We need a small support that lifts a steel dust band where it passes under a moving table. Two go in each machine, so 12,000 a year.

Take the flat seat under it as datum. The seat is 25.2 mm wide and has two holes, 3 mm in diameter and 3.5 mm deep, 8 mm apart across the band. The band is 24 mm wide and 0.1 mm thick. Its underside must pass 1.4 mm above the seat, bent to a 40 mm radius over the crest. The table closes over the seat with a lined tunnel 26 mm wide and 2.65 mm high.

The band slides across at up to 0.5 m/s, dry and in some cardboard dust. The force is only the band's own spring.

A steel band that runs dry over a support wants a slippery plastic, so this is acetal, moulded in one piece with its pegs.

The crest is 1.4 mm high, as the band's path asks. Its top has a 39 mm radius, slightly tighter than the band's 40 mm. The shoe is 8 mm long, so the crown alone would slope only 5.9° at the ends. That is too little to keep the band on the crown: between the two supports the band springs up by the free 2.65 - 1.4 - 0.1 = 1.15 mm to the tunnel's lining, and so crosses the shoe at up to √(1.5 x 1.15 / 40) = 0.21 rad, or 12°. On a sharp outer edge it would rub, so both upper end edges are rounded to 1 mm. The band rests on the outer rounding, 0.14 mm below the crest and so at nearer 13°; the rounding takes any slope from 4.5° up.

At 25 mm wide it supports the whole 24 mm band and leaves 0.5 mm on each side in the tunnel. Two pegs, 2.7 mm in diameter and 3 mm long, drop into the holes with play and do not touch bottom. Their tips are chamfered. It needs no screw or clip, because the band and the table above keep it in place.

The part in CadQuery (millimetres):

```python
"""Band guide. An acetal shoe that lifts the band near each end of the table; the table shuts it in"""

import math

import cadquery as cq

LEAD_IN = 0.4
BAND_Z = 45.5
SPINE_Z = 51.1
BAND_RISE = 7
BAND_R = 40
PEG_D = 2.7
PEG_L = 3
END_R = 1  # the band crosses more steeply than the crown's ends slope, and rests on this rounding
SHOE_W, SHOE_L, SHOE_H, SHOE_PEG_X = 25, 8, BAND_Z + BAND_RISE - SPINE_Z, 4

CROWN_R = BAND_R - 1
SIDE_H = SHOE_H - CROWN_R + math.sqrt(CROWN_R**2 - (SHOE_L / 2) ** 2)

shoe = (
    cq.Workplane("YZ")
    .moveTo(-SHOE_L / 2, 0)
    .lineTo(SHOE_L / 2, 0)
    .lineTo(SHOE_L / 2, SIDE_H)
    .threePointArc((0, SHOE_H), (-SHOE_L / 2, SIDE_H))
    .close()
    .extrude(SHOE_W / 2, both=True)
    .copyWorkplane(cq.Workplane("XY"))
    .pushPoints([(-SHOE_PEG_X, 0), (SHOE_PEG_X, 0)])
    .circle(PEG_D / 2)
    .extrude(-PEG_L)
    .faces("<Z")
    .edges()
    .chamfer(LEAD_IN)
    .edges("|X")
    .edges(">Z")
    .fillet(END_R)
)

result = shoe
```
